- Joins one phase of a motor to the supply cable: 20 A at 380 V.
- Held in the plastic floor of a terminal box, which is moulded round it. The boss there is 11 mm across and 10 mm high, floor included. Heights run from the boss's top.
- Stacked on the stud, from below: the motor's M5 ring lug (1 mm), a thin nut (2.5 mm), the supply's M5 ring lug (1 mm), and a nut with captive washer (5.9 mm).
- The supply's lug must come off without loosening the motor's.
- The stud must neither turn nor pull out when the nuts are tightened.
- Room above the boss: 16.5 mm.
- 4,500 a year.

Brass C360 conducts well and turns fast, so the stud is a plain bar-lathe part. Three lengths do three jobs.

The foot, 6 mm across and 7 mm long, is knurled so that the plastic grips it against turning and pulling. It leaves 2.5 mm of plastic round it in the boss.

The collar, 11 mm across and 3 mm thick, covers the boss. The lug is clamped against metal there, so the joint does not slacken as plastic creeps.

The M5 thread ends 15 mm above the boss. Collar, lugs and nuts add up to 13.4 mm, which leaves 1.6 mm showing. A 3.8 mm neck, 1.3 mm high, gives the thread a run-out, so the thin nut can close fully on the 1 mm lug. Even through that neck, 20 A is only 1.8 A/mm².

The part in OpenSCAD (millimetres):

```openscad
// Terminal stud.

$fn = 96;

STUD_FOOT_D = 6;
STUD_FOOT_L = 7;
STUD_COLLAR_D = 11;
STUD_COLLAR_T = 3;
STUD_THREAD_D = 5;
STUD_THREAD_START = STUD_COLLAR_T + 1.3;
STUD_THREAD_END = STUD_COLLAR_T + 12;
STUD_NECK_D = STUD_THREAD_D - 1.2;
BEVEL = 0.5;

module stud() {
    rotate_extrude()
        polygon([
            [0, -STUD_FOOT_L],
            // knurled
            [STUD_FOOT_D / 2 - BEVEL, -STUD_FOOT_L],
            [STUD_FOOT_D / 2, -STUD_FOOT_L + BEVEL],
            [STUD_FOOT_D / 2, 0],
            // collar
            [STUD_COLLAR_D / 2, 0],
            [STUD_COLLAR_D / 2, STUD_COLLAR_T],
            // neck
            [STUD_NECK_D / 2, STUD_COLLAR_T],
            [STUD_NECK_D / 2, STUD_THREAD_START],
            // thread
            [STUD_THREAD_D / 2, STUD_THREAD_START],
            [STUD_THREAD_D / 2, STUD_THREAD_END - BEVEL],
            [STUD_THREAD_D / 2 - BEVEL, STUD_THREAD_END],
            [0, STUD_THREAD_END]
        ]);
}

stud();
```
